Two small motors in a robot each drive a toothed belt. Each needs a mount that lets a fitter tighten the belt and then lock it.

1. Datum: the motor's axis at mid-adjustment.
2. The casting offers two ledges, 66 mm apart, with four M5 threads on 82 × 22 mm. The belt pulls along the 22 mm direction. The screws for these threads have captive washers, 10 mm across.
3. On the ledges there is room for 102 × 50 mm.
4. Motor: 60 mm square, 50 mm pilot, four clearance holes for M5 on a 70 mm circle at 45°. It hangs behind the mount, its flange 7 mm thick.
5. Adjustment: 2 mm each way.
6. The motor's peak is 3.8 N m, on a pulley of 47.7 mm pitch diameter.
7. Inside a closed housing. 800 a year.

Moving the motor tightens the belt without an idler, so I slide the whole mount. It is a flat plate of 5 mm mild steel, which gives an M5 screw a full diameter of thread. Laser cutting makes outline, pilot hole and slots together. The four motor threads are then drilled and tapped in a jig.

The outline is a cross. A 64 mm square covers the motor and fits between the ledges, and arms 98 mm long and 41 mm wide lie on them. Four slots, 5.5 mm wide with 4 mm of travel, run in the belt's direction.

At peak the belt pulls with 3.8 N m / 23.9 mm = 160 N, plus its tension. Four M5 screws at 6 N m press with about 6 kN each, so friction holds the plate many times over. A slot leaves an 8.5 mm screw head a rim of only 1.5 mm on each side; the 10 mm washers make it 2.25 mm and more than halve the pressure on the plate, to about 180 MPa. The pilot hole has 0.4 mm of play, and the motor's screws do the rest. Zinc plating keeps rust out of the slots.

CAD program (FreeCAD, mm):

```python
"""Motor plate. Its slots tension the belt"""

import math
import FreeCAD as App
import Part
from FreeCAD import Vector


def polar(radius, angle):
    return radius * math.cos(math.radians(angle)), radius * math.sin(math.radians(angle))


def ring(circle, count):
    """Spots on a bolt circle, half a step off the upright."""
    return [polar(circle / 2, 90 + 360 * (k + 0.5) / count) for k in range(count)]


def pairs(*spots):
    """Each spot and its mirror image."""
    return [(side * u, v) for u, v in spots for side in (1, -1)]


def corners(width, height):
    return pairs((width / 2, height / 2), (width / 2, -height / 2))


CLEAR = {3: 3.4, 4: 4.5, 5: 5.5, 6: 6.6, 8: 9, 10: 11, 12: 13.5}

SERVO_400 = {"pilot": 50, "circle": 70, "screw": 5}  # 60 frame
MOTOR_PLATE = 5
MOTOR_PLATE_SPOTS = corners(82, 22)


def slot(x, y, separation, width, height):
    """An upright slot, centred on x, y."""
    r, h = width / 2, separation / 2
    a, b = Vector(x + r, y - h, 0), Vector(x + r, y + h, 0)
    c, d = Vector(x - r, y + h, 0), Vector(x - r, y - h, 0)
    wire = Part.Wire([
        Part.LineSegment(a, b).toShape(),
        Part.Arc(b, Vector(x, y + h + r, 0), c).toShape(),
        Part.LineSegment(c, d).toShape(),
        Part.Arc(d, Vector(x, y - h - r, 0), a).toShape(),
    ])
    return Part.Face(wire).extrude(Vector(0, 0, height))


plate = Part.makeBox(64, 64, MOTOR_PLATE, Vector(-32, -32, 0))
plate = plate.fuse(Part.makeBox(98, 41, MOTOR_PLATE, Vector(-49, -20.5, 0))).removeSplitter()
upright = [e for e in plate.Edges if abs(e.CenterOfMass.z - MOTOR_PLATE / 2) < 1e-4]
plate = plate.makeFillet(4, upright)

cuts = [Part.makeCylinder(SERVO_400["pilot"] / 2 + 0.2, MOTOR_PLATE)]
cuts += [slot(x, y, 4, CLEAR[5], MOTOR_PLATE) for x, y in MOTOR_PLATE_SPOTS]
cuts += [Part.makeCylinder(SERVO_400["screw"] / 2, MOTOR_PLATE, Vector(x, y, 0))
         for x, y in ring(SERVO_400["circle"], 4)]

result = plate.cut(cuts)
Part.show(result)
```
